The moulded ABS door of a bench instrument is painted against solvent splashes, and held shut by a bought magnetic catch, pull 15 N. The catch can't sit straight on the door's side wall, because its poles would miss the steel strip on the cabinet. We need the piece that goes between.

Measure from the inner face of that side wall and from the door's rim. With the door shut, the strip covers 15.5 to 27.5 mm from the wall. The catch is 55 mm long and 11 thick, with its poles in the middle 5 mm of the thickness. It reaches 17 mm behind the rim. One 2.9 x 16 tapping screw holds it, 9 mm behind the rim and at mid-length; 7.5 mm of the screw comes out of the catch. A finger pocket begins 28 mm behind the rim. Hands pass here often. Splashes of solvent, among them tetrahydrofuran, are rare.

The poles are 5 mm thick and must lie wholly on the strip, so their middle has to be 18 to 25 mm from the wall. Half the catch is 5.5 mm, so a pad 14 mm thick puts it at 19.5.

I mill the pad on edge from ABS plate. The same plastic as the door bonds well to it, and 15 N at 19.5 mm from the wall loads the 27 x 80 mm of glue with only 0.03 MPa. But tetrahydrofuran dissolves ABS, and a bare pad would have no shield. So it is glued in before the door is painted: the glue meets bare plastic, and the paint covers the pad too. I ask the door's designer for this order, and for paint that reaches in over the pad, up to the finger pocket. The screw hole is plugged meanwhile. A separate piece is also right for the mould: a lump on the wall near the rim would trap the core behind it.

The pad is 27 mm wide and fills the space between rim and finger pocket. It is 80 mm long. A 12.5 mm radius at each end runs down to 1.5 mm at the tips. With square edges it could still catch a hand: each tip would end in a 1.5 mm step, and the hollow would meet the flat at a sharp edge, which the catch leaves bare for 11 mm. So all edges but those of the glued face are rounded to 1 mm. Only 0.5 mm of each tip then stands upright. The flat is 53 mm long, and the catch reaches 1 mm over the rounding at each end, which does no harm, as its screw is in the middle.

The screw hole is 2.3 mm across and 9 deep. It takes the screw's 7.5 mm and leaves 5 mm of plastic above the glue.

The part in build123d (millimetres):

```python
"""Catch pad. z = 0 is the face glued to the door's wall, before the door is painted; x runs away from the rim, from a zero 14.5 mm behind it, and y runs along the rim from the pad's mid-length."""

import math
from typing import NamedTuple
from build123d import *

UP = (0, 0, 1)
DOWN = (0, 0, -1)
RIGHT = (1, 0, 0)
BACK = (0, 1, 0)
SIDES = (-1, 1)
CUT = Mode.SUBTRACT
PORT_DEPTH = 6.7
FERRULE_D = 3.4
FERRULE_ANGLE = 40
TUBE_POCKET = (1.65, 2)
FERRULE_NOSE = 2  # the cone ends here, in a step to the pocket
FERRULE_SLOPE = 2 * math.tan(math.radians(FERRULE_ANGLE / 2))
FERRULE_CONE = (FERRULE_D - FERRULE_NOSE) / FERRULE_SLOPE
PORT_FLOOR = PORT_DEPTH + (FERRULE_D - TUBE_POCKET[0]) / FERRULE_SLOPE + TUBE_POCKET[1]
PAD_Y, PAD_Z, PAD_THICK, PAD_BLEND, PAD_ROUND = (1, 28), (80, 160), 14, 12.5, 1
CATCH_Z = 120
CATCH_SCREW_Y = 9


def at(x, y, z, way=UP, turn=0):
    """A place whose +z points along way."""
    return Plane((x, y, z), BACK if way[0] else RIGHT, way).location * Rot(0, 0, turn)


def rod(d, z0, z1, place=Location(), mode=Mode.ADD):
    with Locations(place * Pos(0, 0, (z0 + z1) / 2)):
        Cylinder(d / 2, abs(z1 - z0), mode=mode)


REAM_SHORT = 0.6


class Bore(NamedTuple):
    """A hole that starts at a point and runs along way; kind is drill, flat (flat floor), cone (a ferrule's seat) or ream."""

    at: tuple
    way: tuple
    d: float
    depth: float
    kind: str = "drill"
    thread: float = 0
    pitch: float = 0
    full: float = 0


def drill(bores):
    for bore in bores:
        rod(bore.d, 0, bore.depth, at(*bore.at, bore.way), CUT)
        if bore.kind == "ream":  # the drill goes further than the reamer
            rod(bore.d - 0.2, 0, bore.depth + REAM_SHORT, at(*bore.at, bore.way), CUT)
        if bore.kind == "cone":
            with Locations(at(*bore.at, bore.way) * Pos(0, 0, bore.depth + FERRULE_CONE / 2)):
                Cone(FERRULE_D / 2, FERRULE_NOSE / 2, FERRULE_CONE, mode=CUT)
            rod(TUBE_POCKET[0], 0, PORT_FLOOR, at(*bore.at, bore.way), CUT)
        if bore.thread:
            rod(bore.thread, 0, bore.full, at(*bore.at, bore.way), CUT)


PAD_BORES = [Bore((CATCH_SCREW_Y - sum(PAD_Y) / 2, sum(PAD_Z) / 2 - CATCH_Z, PAD_THICK), DOWN, 2.3, 9)]


def pad_section():
    """The pad's outline from the side: a hollow radius at each end runs down to a tip 1.5 mm thick."""
    length = PAD_Z[1] - PAD_Z[0]
    with BuildSketch(Plane.YZ) as section:
        Rectangle(length, PAD_THICK, align=(Align.CENTER, Align.MIN))
        with Locations([(s * length / 2, PAD_THICK) for s in SIDES]):
            Circle(PAD_BLEND, mode=CUT)
    return section.sketch


with BuildPart() as pad:
    extrude(pad_section(), (PAD_Y[1] - PAD_Y[0]) / 2, both=True)
    fillet([e for e in pad.edges() if e.center().Z > 0.1], PAD_ROUND)  # hands pass here; only the glued face keeps its edges
    drill(PAD_BORES)

result = pad.part
```
